This is the middle of a servo motor's housing: it holds the stator core, carries its heat away and joins two end brackets whose seats lie 56 mm apart. Measured from the front seat, the core is 160.26 mm across and lies from 8 to 50 mm; the front bracket's spigot is 158.96 mm across and reaches 7 mm in, the rear one's is 160.96 mm and reaches 5 mm in, each with a 1.5 mm O-ring round its root, and each bracket is held by four M8 screws on a 182 mm circle, at 31° and every quarter turn on. The outside must stay within a 176 mm square and clear the 24 mm washers of four bolts on a 200 mm circle at 45°; the joint to the core carries 42 N m with the frame at 85 °C, coolant splashes the outside, and 20,000 are needed a year.

The section is the same from end to end, so I extrude it in 6063-T6, saw it and bore it. An extrusion is sound right through, which matters for a sealed wall only about 4 mm thick at the sides.

The bores step up from 159 to 160 to 161 mm. The core drops in from the rear and stops on the front shoulder. It is shrunk in with 0.26 mm. At 85 °C aluminium has outgrown steel by 160 × 11e-6 × 65 = 0.11 mm, and 42 N m needs only 0.17 MPa of grip at a friction of 0.15. The shrink also swells the 159 and 161 mm bores beside the core, by more than the 0.04 mm of play that the spigots have, so I finish these two after it, true to the core's own bore; the model shows them at that last size.

Each mouth has a step 1.15 mm deep that squeezes the O-ring end-on. Beside the rear one the wall falls to about 1.2 mm, the weakest place.

The corners are scooped to faces 116 mm apart, with an 8 mm bevel that clears the washers by 0.3 mm. Grooves on all four sides add cooling surface. The M8 holes are drilled 25 mm deep from both ends and stay blind.

The model, in CadQuery:

```python
"""Frame. Z is the motor's axis and runs to the rear, counted from the motor's mounting face, so the front seat lies at z = 19.5. Y points up, and angles run from X towards Y."""

import math
import cadquery as cq

FLANGE = 176
FRAME_Z0 = 19.5
FRAME_Z1 = 75.5
TAP_DRILL = {3: 2.5, 4: 3.3, 5: 4.2, 8: 6.8}
GLAND_W = 2.2
GLAND_DEPTH = 1.15
BODY_W, FACE_W, EDGE_R = 168, 116, 2
SCOOP_BEVEL = 8  # room for the washers of the M12 bolts
SIDE_GROOVE_W, SIDE_GROOVE_PITCH = 10.5, 70.5
SIDE_GROOVE_DEPTH = 6
FIN_GROOVE_W, FIN_PITCH, FIN_FIRST, FIN_COUNT, FIN_FLOOR_R = 5, 8, 12.5, 4, 87.5
TIE_PCD, TIE_ANGLE = 182, 31  # four M8 screws at each end, in a pinwheel
TIE_THREAD, TIE_DRILL = 20, 25
FRONT_REGISTER_D, STATOR_D, REAR_REGISTER_D = 159, 160, 161
SHEET_T = 0.35
SHEETS = 120
STACK = SHEETS * SHEET_T  # height of the stator core; sheets are added or dropped to hold it within 0.25
STACK_Z0 = 27.5
STACK_Z1 = STACK_Z0 + STACK


def polar(r, angle):
    return r * math.cos(math.radians(angle)), r * math.sin(math.radians(angle))


def four(pcd, angle):
    return [polar(pcd / 2, angle + 90 * k) for k in range(4)]


def level(z):
    return cq.Workplane("XY", origin=(0, 0, z))


def revolved(points):
    """Half a section (r, z), revolved about Z."""
    return cq.Workplane("XZ").polyline(points).close().revolve(360, (0, 0, 0), (0, 1, 0))


def gland(d, z, way):
    """The mouth of a bore that goes in from station z: a step for the O-ring, then a lead-in for the spigot."""
    r, floor = d / 2, z + way * GLAND_DEPTH
    return [(r + GLAND_W, z), (r + GLAND_W, floor), (r + 0.3, floor), (r, floor + way * 0.3)]


def tapped(size, thread, drill):
    """A blind tapped hole that goes down from z = 0."""
    r, core = size / 2, TAP_DRILL[size] / 2
    return revolved([(0, 1), (r, 1), (r, -thread), (core, -thread), (core, -drill), (0, -drill - 0.36 * core)])


def body_outline():
    """The cross that frame and brackets share: a square with its corners scooped out for the mounting bolts."""
    inner = FACE_W / 2
    corner = [(BODY_W / 2, inner), (inner + SCOOP_BEVEL, inner), (inner, inner + SCOOP_BEVEL), (inner, FLANGE / 2)]
    return [
        *corner,
        *[(-x, y) for x, y in reversed(corner)],
        *[(-x, -y) for x, y in corner],
        *[(x, -y) for x, y in reversed(corner)],
    ]


def extrusion():
    """The extruded section."""
    length = FRAME_Z1 - FRAME_Z0
    body = level(FRAME_Z0).polyline(body_outline()).close().extrude(length).edges("|Z").fillet(EDGE_R)
    side_grooves = (
        level(FRAME_Z0)
        .rarray(BODY_W, SIDE_GROOVE_PITCH, 2, 2)
        .rect(2 * SIDE_GROOVE_DEPTH, SIDE_GROOVE_W)
        .extrude(length)
        .edges("|Z")
        .fillet(1)
    )
    centres = []
    for x in (side * (FIN_FIRST + k * FIN_PITCH) for side in (1, -1) for k in range(FIN_COUNT)):
        floor = math.sqrt(FIN_FLOOR_R**2 - x**2)
        centres += [(x, floor + 10), (x, -floor - 10)]
    fin_grooves = (
        level(FRAME_Z0)
        .pushPoints(centres)
        .rect(FIN_GROOVE_W, 20)
        .extrude(length)
        .edges("|Z")
        .fillet(0.8)
    )
    return body.cut(side_grooves).cut(fin_grooves)


FRAME_BORE = [*gland(REAR_REGISTER_D, FRAME_Z1, -1), (REAR_REGISTER_D / 2, STACK_Z1 + 0.8), (STATOR_D / 2, STACK_Z1), (STATOR_D / 2, STACK_Z0),
              (FRONT_REGISTER_D / 2, STACK_Z0), *gland(FRONT_REGISTER_D, FRAME_Z0, 1)[::-1]]

frame = extrusion().cut(revolved([(0, FRAME_Z1), *FRAME_BORE, (0, FRAME_Z0)]))

hole = tapped(8, TIE_THREAD, TIE_DRILL)
front_hole = hole.rotate((0, 0, 0), (1, 0, 0), 180)
for x, y in four(TIE_PCD, TIE_ANGLE):
    frame = frame.cut(hole.translate((x, y, FRAME_Z1))).cut(front_hole.translate((x, y, FRAME_Z0)))

result = frame
```
